- Pivot for two arms that tip a parcel tray through 70°.
- Datum: the pin's middle; distances along it, mm, the same both ways.
- Frame: two 3 mm steel cheeks, outer faces at 27.5, with reamed 8 mm holes.
- Arms: outside the cheeks, from 29 to 39, each with a plastic bush of 8 mm bore and 10 length, of which 1 mm is a flange between arm and cheek, from 28 to 29. The pair is tied together and needs 0.5 end float each way.
- Load: up to 210 N on each arm.
- Cardboard dust, no lubrication, -10 to 55 °C.
- The arms must come off for service.
- 3,000 a year.

Plastic bushes running dry want a smooth, rust-free pin without a coating that can wear through. I use 303 stainless bar, ground to 7.96 mm, which leaves 0.04 mm of play in the 8 mm holes.

Each arm's load acts 8 mm outside its cheek's middle. 210 N there bends the pin with 1.7 N m, about 34 MPa, and presses on the bush with 2.6 MPa. Both are low.

Grooves 6 mm in diameter take E-clips. They start 39.5 mm from the middle, which leaves 0.5 mm beside each arm and keeps the necked section outside the loaded length. The clips only keep the pin in, since it can slide in the cheeks; the arms get their 0.5 mm of float from the bushes' flanges, which stand that far off the cheeks. The pin is 86 mm long, with chamfered ends so that it enters the bushes without scraping them.

The model, in build123d:

```python
"""Hinge pin."""

from build123d import *

LEAD_IN = 0.5
ARM_YS, ARM_T = (60, 128), 10
ARM_SPAN = ARM_YS[1] - ARM_YS[0] + ARM_T
PIN_D, PIN_PLAY, PIN_L, PIN_GROOVE_D, ECLIP_T = 8, 0.04, 86, 6, 0.7  # DIN 6799 grooves
END_PLAY = 0.5
PIN_GROOVE_AT = ARM_SPAN / 2 + END_PLAY
UP = (Align.CENTER, Align.CENTER, Align.MIN)


def sleeve(outer, bore, length, edge=0.0):
    with BuildPart() as part:
        Cylinder(outer / 2, length, align=UP)
        if edge:
            chamfer(part.edges().filter_by(GeomType.CIRCLE), edge)
        if bore:
            Cylinder(bore / 2, length, align=UP, mode=Mode.SUBTRACT)
    return part.part


with BuildPart() as pin:
    Cylinder((PIN_D - PIN_PLAY) / 2, PIN_L)
    chamfer(pin.edges().filter_by(GeomType.CIRCLE), LEAD_IN)
    with Locations([Rot(turn, 0, 0) * Pos(0, 0, PIN_GROOVE_AT) for turn in (0, 180)]):
        add(sleeve(2 * PIN_D, PIN_GROOVE_D, ECLIP_T + 0.1), mode=Mode.SUBTRACT)

result = pin.part
```
